Between two flat covers of a gerotor motor, this piece surrounds the outer rotor, which is 57.94 mm across, 14.56 mm wide and spins on a film of oil. The total side play must be 0.02 to 0.05 mm. From the rotor's centre, four 5/16 in bolts pass on a 55 mm square, and dowels of 5 and 4 mm stand 37 mm above and below. Each cover has an O-ring groove from 60.8 to 66.2 mm diameter. One cover also has a 2 mm wide notch on the left and another on the right, reaching out to 29.5 mm radius, each at the pressure of its own side. That pressure is up to 172 bar on either side and pushes the rotor outward with about 9.5 kN. We build 20,000 motors a year, with one in each.

Side play is the hard requirement, so the piece is a plain slab whose width can be ground: 14.60 mm, for 0.04 mm of play. It is gravity die cast A356, heat treated.

The 58 mm bore leaves the rotor 0.06 mm. Left alone, the oil would press the rotor onto the aluminium. So a groove 0.5 mm deep lies in the bore at each notch, over the full width, and feeds the same pressure back against the rotor's rim. The grooves end at 59 mm diameter, inside the O-rings.

At the sides the wall behind a groove is at least 8.2 mm, from 29.5 to 37.7 mm radius. As a thick ring with the pressure all round, it sees 17.25 MPa × (37.7² + 29.5²) / (37.7² − 29.5²) = 72 MPa at the groove; heat-treated A356 yields at about 180 MPa. Lugs round the bolts and small bosses round the dowels complete the outline. Bolt holes are 8.5 mm; dowel holes have 0.02 mm of play, so the dowels do the locating. Bore, grooves and dowel holes are cut in one holding.

CAD program (CadQuery, mm):

```python
"""Centre ring. The origin is on the motor shaft's axis, ECC below the outer rotor's centre."""

from math import acos, cos, degrees, radians, sin, sqrt, tan
import cadquery as cq

STOCK = 1
DRAFT = 1.5
ECC = 2.8
ROTOR_BORE = 58
BALANCE_H = 0.5
BALANCE_ANGLE = 28
BALANCE_END_R = 8
BODY_R, LUG_R, NECK_R, BOLT_PITCH, DOWEL_AT, DOWEL_BOSS_R, RING_W = 38.1, 8.3, 5, 55, 37, 5.8, 14.6
BOLT_HOLE = 8.5
BOLTS = [(x * BOLT_PITCH / 2, ECC + y * BOLT_PITCH / 2) for x, y in ((1, 1), (-1, 1), (-1, -1), (1, -1))]
DOWELS = {5: (0, ECC + DOWEL_AT), 4: (0, ECC - DOWEL_AT)}  # unequal, so that the cover fits one way only
DOWEL_PLAY = 0.02
BALANCE_TO = ROTOR_BORE / 2 + BALANCE_H


def polar(r, angle):
    return r * cos(radians(angle)), r * sin(radians(angle))


def neck_angle(at, r):
    """The angle at the body's centre between a boss and the centre of its neck's arc."""
    reach = BODY_R + NECK_R
    return degrees(acos((reach**2 + at**2 - (r + NECK_R) ** 2) / (2 * reach * at)))


def body_outline(z):
    """The drafted outline at height z, with its inside corners rounded."""
    inset = (z + STOCK) * tan(radians(DRAFT))
    body_r = BODY_R - inset
    lug = (BOLT_PITCH / sqrt(2), LUG_R)
    dowel_boss = (DOWEL_AT, DOWEL_BOSS_R)
    bosses = [(45, lug), (90, dowel_boss), (135, lug), (225, lug), (270, dowel_boss), (315, lug)]

    last = -45 + neck_angle(*lug)
    outline = cq.Workplane("XY", origin=(0, ECC, z)).moveTo(*polar(body_r, last))
    for angle, (at, r) in bosses:
        half = neck_angle(at, r)
        start, end = angle - half, angle + half
        # where the boss meets its two necks
        share = (r - inset) / (r + NECK_R)
        cx, cy = polar(at, angle)
        necks = [polar(BODY_R + NECK_R, a) for a in (start, end)]
        p0, p1 = [(cx + (x - cx) * share, cy + (y - cy) * share) for x, y in necks]
        outline = (
            outline.threePointArc(polar(body_r, (last + start) / 2), polar(body_r, start))
            .tangentArcPoint(p0, relative=False)
            .threePointArc(polar(at + r - inset, angle), p1)
            .tangentArcPoint(polar(body_r, end), relative=False)
        )
        last = end
    return outline.close().val()


def balance_slot(middle):
    """An arc slot that cuts BALANCE_H into the wall of the rotor bore."""
    a0, a1 = middle - BALANCE_ANGLE / 2, middle + BALANCE_ANGLE / 2
    inner = BALANCE_TO - 2 * BALANCE_END_R
    return (
        cq.Workplane("XY", origin=(0, ECC, 0))
        .moveTo(*polar(BALANCE_TO, a0))
        .threePointArc(polar(BALANCE_TO, middle), polar(BALANCE_TO, a1))
        .tangentArcPoint(polar(inner, a1), relative=False)
        .threePointArc(polar(inner, middle), polar(inner, a0))
        .tangentArcPoint(polar(BALANCE_TO, a0), relative=False)
        .close()
        .extrude(RING_W)
    )


ring = cq.Workplane(obj=cq.Solid.makeLoft([body_outline(0), body_outline(RING_W)], True))
ring = ring.cut(cq.Workplane("XY", origin=(0, ECC, 0)).circle(ROTOR_BORE / 2).extrude(RING_W))
for middle in (0, 180):
    ring = ring.cut(balance_slot(middle))
ring = ring.cut(cq.Workplane("XY").pushPoints(BOLTS).circle(BOLT_HOLE / 2).extrude(RING_W))
for d, place in DOWELS.items():
    ring = ring.cut(cq.Workplane("XY").center(*place).circle((d + DOWEL_PLAY) / 2).extrude(RING_W))

result = ring
```
